- Twelve a year are needed of this cross member, which carries an instrument shelf in a deep-sea frame.
- It spans two parallel level tubes of grade 2 titanium, 31.75 mm in diameter, with axes 501.4 mm apart at the same height. That height is the datum.
- The shelf is a 130 mm wide titanium plate. Its underside lies 15.9 mm above the datum, and its middle is 270 mm from the first tube's axis.
- Load from the shelf: 60 N down in a crane snatch, and about 60 N sideways from a housing steadied on it.
- Environment: sea water for a year, 61 MPa at depth. No closed air space is allowed.

The neighbours are grade 2 titanium and the joint sits in sea water for a year, so the member is the same metal and is TIG-welded. A 31.75 mm tube on the common axis brings its top exactly under the shelf.

The wall is 2.5 mm. With 60 N at the shelf's middle, the moment is 60 x 270 x 231 / 501 = 7,500 N mm, or 5 MPa on 1,559 mm³. Strength asks for far less.

The tube is sawn to 491.4 mm, 5 mm short of each neighbour's axis. A 32 mm hole saw then copes both ends to fit round the tubes. Two 6 mm holes, 60 mm from the axes, go vertically through both walls: water enters below and air leaves above. Both lie clear of the shelf.

The part in build123d (millimetres):

```python
"""Bay tube."""

import math
from build123d import *

CUT = Mode.SUBTRACT


def sin(angle):
    return math.sin(math.radians(angle))


def cos(angle):
    return math.cos(math.radians(angle))


POST_D, HOOP_D, RAIL_D = 38.1, 34.925, 31.75
WALL, POST_WALL = 2.5, 4  # of the frame's tubes, and of the posts
LUG_WALL = 6.35  # of the lug rails, lug uprights and bay rails, which carry the crane's lift to the posts
POST_SAW, HOOP_SAW, RAIL_SAW = 38.5, 35.5, 32  # hole saws that cope onto each tube
VENT_D = 6  # every tube floods
PLATE = 6.35
BALLAST_T = 31.75
HOOP_R = 900
HALF = HOOP_R * cos(45)  # the posts stand on the hoops
LOW_Z = 290
BAY_Z = 1490
TOP_Z = 2050
POST_TOP = 2070
POST_Z = BALLAST_T + PLATE
GRID_X = 230
GRID_Y = 135
EAR, POST_EAR = 5, 9  # a coped end stops so far short of the axis that it meets
BRACE_TOP, BRACE_FOOT = 762, 17.5  # height at the post; degrees from the middle of a side
UPRIGHT_TOP = 492
Y = (0, 1, 0)
Z = (0, 0, 1)


def vents(*places, along=Z):
    return [((x, 0, 0), along, VENT_D) for x in places]


def cross_tube(span):
    """A tube between two rails that far apart: diameter, ends, and the saw cuts and holes (point, direction, diameter)."""
    return RAIL_D, EAR - span / 2, span / 2 - EAR, [((s * span / 2, 0, 0), Y, RAIL_SAW) for s in (-1, 1)] + vents(60 - span / 2, span / 2 - 60)


def rail(hoop):
    cuts = [((s * HALF, 0, 0), Z, POST_SAW) for s in (-1, 1)] + vents(60 - HALF, HALF - 60)
    cuts += [((s * (HALF - 14), 14, 0), Z, 10) for s in (-1, 1)]  # clears the next rail
    if hoop:
        lean = 43.5  # the hoop's direction beside the post
        cuts += [((s * HOOP_R * sin(lean), HALF - HOOP_R * cos(lean), 0), (cos(lean), s * sin(lean), 0), HOOP_SAW) for s in (-1, 1)]
    return RAIL_D, POST_EAR - HALF, HALF - POST_EAR, cuts


def brace_plane(hand):
    """From the front right (1) or front left (-1) post down to the lower hoop, and the brace's length."""
    top, foot = Vector(hand * HALF, -HALF, BRACE_TOP), Vector(hand * HOOP_R * sin(BRACE_FOOT), -HOOP_R * cos(BRACE_FOOT), LOW_Z)
    return Plane(top, x_dir=foot - top, z_dir=(foot - top).cross(Vector(Z))), (foot - top).length


def brace(hand):
    plane, length = brace_plane(hand)
    local = lambda v: tuple(Vector(v).dot(a) for a in (plane.x_dir, plane.y_dir, plane.z_dir))
    hoop = (cos(BRACE_FOOT + 1), hand * sin(BRACE_FOOT + 1), 0)
    return HOOP_D, 0, length, [((0, 0, 0), local(Z), POST_SAW), ((length, 0, 0), local(hoop), HOOP_SAW)] + vents(90, length - 90, along=Y)


TUBES = {
    "post": (POST_D, 0, POST_TOP - POST_Z, vents(20)),
    "top_rail": rail(hoop=False),
    "lug_rail": rail(hoop=False),
    "bay_rail": rail(hoop=True),
    "long_tube": cross_tube(2 * HALF),
    "middle_tube": cross_tube(2 * GRID_X),
    "side_tube": cross_tube(HALF - GRID_X),
    "bay_tube": cross_tube(HALF - GRID_Y),
    "bay_upright": cross_tube(TOP_Z - BAY_Z),
    "lug_upright": cross_tube(TOP_Z - BAY_Z),
    "right_brace": brace(1),
    "left_brace": brace(-1),
    "net_upright": (POST_D, 8, UPRIGHT_TOP - LOW_Z, [((0, 0, 0), Y, HOOP_SAW)] + vents(40, UPRIGHT_TOP - LOW_Z - 20)),
}
SAW_REACH = 140


def tube_wall(name):
    return {"post": POST_WALL, "lug_rail": LUG_WALL, "lug_upright": LUG_WALL, "bay_rail": LUG_WALL}.get(name, WALL)


name = "bay_tube"

diameter, start, end, cuts = TUBES[name]
with BuildPart() as tube:
    with BuildSketch(Plane.YZ.offset(start)):
        Circle(diameter / 2)
        Circle(diameter / 2 - tube_wall(name), mode=CUT)
    extrude(amount=end - start)
    for at, along, size in cuts:
        with Locations(Plane(at, z_dir=along)):
            Cylinder(size / 2, SAW_REACH, mode=CUT)

result = tube.part
```
